Design the fixed ring of a reducer's output bearing. Heights are from the roller plane, plus to the front.

- 36 rollers, 4.5 × 4.3, on a 60.6 mm circle, axes alternately at ±45°; up to 520 N each.
- The outer ring, bore 61.2, has no opening, so the rollers must enter through this ring. A 6.49 mm radial plug then closes the way. A 2 × 12 dowel crosses it at radius 25, leaning 8° outward to the front, and must be removable.
- Seal lips run on 60 mm diameter, from +4.7 to +8.7.
- The circular spline sits at +10 with a spigot 46.98 across and 2 long, and a 47 × 1 O-ring round it. Twenty M3 screws on a 54 mm circle, 18° apart, reach up to 6 mm in.
- A toothed tube, 43.3 across, passes through at assembly. Its diaphragm turns at −5.9.

Grease all round. Yearly need: 5,000.

Rollers at 520 N want a hard raceway, while threads and a pressed pin want a tough core. 100Cr6 gives both: forged, tempered to 30 HRC, turned, drilled and tapped, then induction hardened at the raceway and seal track, and ground.

The rollers run in a 90° V. A 44 mm bore lets the toothed tube through with 0.35 mm a side. The rear face, at −5.3, stays 0.6 off the diaphragm.

The 6.5 mm plug hole reaches +3.25, and the drilled thread holes come down to +2.5, so it lies midway between two of them. The plug is pinned in before the raceway is ground, which leaves no step.

The pin's hole goes right through for a punch. At its 8° lean it leaves the front face at radius 26.4, clear of the O-ring's groove, which ends at 24.8. That groove is 0.8 deep and squeezes the 1 mm cord by 0.2.

The model, in CadQuery:

```python
"""Inner ring. Its rear face is z = 0 and its front is up, so the roller plane lies at z = 5.3."""

from math import radians, sqrt, tan
import cadquery as cq

OUTER_H = 16
SPLINE_LIFT = 1  # the inner ring stands so far above the outer ring
EDGE = 0.4  # chamfer of outer edges
LEAD_IN = 0.3  # chamfer where a fit begins
BREAK = 0.2  # chamfer of hole mouths and small edges
SCREW_D = 3
SCREW_CORE = 2.5
THREAD_DEPTH = 6
CORE_DEPTH = 7
DRILL_POINT = 140
SPLINE_PCD = 54
SPLINE_HOLES = 20
SPLINE_PILOT_D = 47
SPLINE_PILOT_H = 2
FLANGE_PILOT_H = 1.1
INNER_D = 60  # also the seal's track, which is hardened with the raceway
INNER_BORE = 44
OUTER_BORE = 61.2
DIAPHRAGM_GAP = 0.6  # behind the inner ring
RACE_Z = 7  # above the outer ring's rear face
RELIEF_W = 1  # grinding relief at the root of each V
RELIEF_DEPTH = 0.1
ROLLER_D = 4.5  # chosen from grades 0.002 apart, which sets the preload
ROLLER_PCD = (INNER_D + OUTER_BORE) / 2
VEE = ROLLER_D / sqrt(2)  # from the roller circle to the root of each V
PLUG_D = 6.5  # ground H6; the plug is pinned in its ring before the raceway is ground, and stays with that ring
PLUG_ANGLE = 180 / SPLINE_HOLES  # between two threads
PIN_D = 2  # dowel pin ISO 8734, a push fit in the plug
PIN_PRESS = 0.01  # in the ring's unhardened core, with retaining compound, which also seals the hole
PIN_MOUTH = 2.9  # of its countersink, 0.25 off the ring's face
PIN_R = 25  # where it crosses the plug's axis
PIN_LEAN = 8  # outward, so that its hole comes out clear of the O-ring, and a punch drives it back
PIN_BACK = 5.1  # from the plug's axis to its rear end
SPLINE_GROOVE = (49.6, 0.8)  # outside, deep: for an O-ring 47 x 1
INNER_H = OUTER_H + SPLINE_LIFT - FLANGE_PILOT_H - DIAPHRAGM_GAP
INNER_RACE_Z = RACE_Z - FLANGE_PILOT_H - DIAPHRAGM_GAP


def vee(side, land_d, z):
    """Section of a raceway with its relief, from the rear to the front; side 1 is the outer ring's, -1 the inner ring's."""
    root = ROLLER_PCD / 2 + side * VEE
    mouth, half = abs(root - land_d / 2), RELIEF_W / 2
    edge, floor = root - side * half, root + side * RELIEF_DEPTH
    return [(land_d / 2, z - mouth), (edge, z - half), (floor, z - half), (floor, z + half), (edge, z + half), (land_d / 2, z + mouth)]


def blind_thread(depth=THREAD_DEPTH, core_depth=CORE_DEPTH):
    """An M3 hole down from z = 0: chamfer, thread, core hole and drill point."""
    r, core = SCREW_D / 2, SCREW_CORE / 2
    point = core / tan(radians(DRILL_POINT / 2))
    return (
        cq.Workplane("XZ")
        .polyline([(0, 0), (0, -core_depth - point), (core, -core_depth), (core, -depth), (r, -depth), (r, -BREAK), (r + BREAK, 0)])
        .close()
        .revolve(360, (0, 0), (0, 1))
    )


PIN_PLACE = cq.Location((PIN_R, 0, 0), (0, PIN_LEAN, 0))  # seen from the bearing's centre
PIN_ENTRY = PIN_PLACE * cq.Location((0, 0, -PIN_BACK - 0.5), (180, 0, 0))

outside, bore, pilot, groove = INNER_D / 2, INNER_BORE / 2, SPLINE_PILOT_D / 2, SPLINE_GROOVE[0] / 2
groove_z, pilot_z = INNER_H - SPLINE_GROOVE[1], INNER_H - SPLINE_PILOT_H - EDGE
thread = blind_thread().val()
ring = (
    cq.Workplane("XZ")
    .polyline([
        (bore + EDGE, 0), (outside - EDGE, 0), (outside, EDGE),
        *vee(-1, INNER_D, INNER_RACE_Z),
        (outside, INNER_H - 2 * EDGE), (outside - EDGE, INNER_H),  # lead-in for the seal's lip
        (groove, INNER_H), (groove, groove_z), (pilot + LEAD_IN, groove_z), (pilot, groove_z - LEAD_IN),
        (pilot, pilot_z), (bore, pilot_z), (bore, EDGE),
    ])
    .close()
    .revolve(360, (0, 0), (0, 1))
)
threads = (
    cq.Workplane("XY", origin=(0, 0, INNER_H))
    .polarArray(SPLINE_PCD / 2, -PLUG_ANGLE, 360, SPLINE_HOLES)
    .eachpoint(lambda loc: thread.moved(loc), True)
)
ring = ring.cut(threads)

# The rollers go in through this hole, which has a lead-in at the bore
plug_r, plug_mouth, plug_depth = PLUG_D / 2, PLUG_D / 2 + 2 * LEAD_IN, INNER_D - INNER_BORE
plug_hole = (
    cq.Workplane("XZ", origin=(bore - LEAD_IN, 0, INNER_RACE_Z))
    .polyline([(-1, 0), (-1, plug_mouth), (0, plug_mouth), (2 * LEAD_IN, plug_r), (plug_depth, plug_r), (plug_depth, 0)])
    .close()
    .revolve(360, (0, 0), (1, 0))
)
ring = ring.cut(plug_hole)

pin_plane = cq.Plane(cq.Location((0, 0, INNER_RACE_Z)) * PIN_ENTRY)
ring = (
    ring.copyWorkplane(cq.Workplane(pin_plane))
    .pushPoints([(0, 0)])
    .cskHole(PIN_D - PIN_PRESS, PIN_MOUTH, 90, INNER_H + 1)
)

result = ring
```
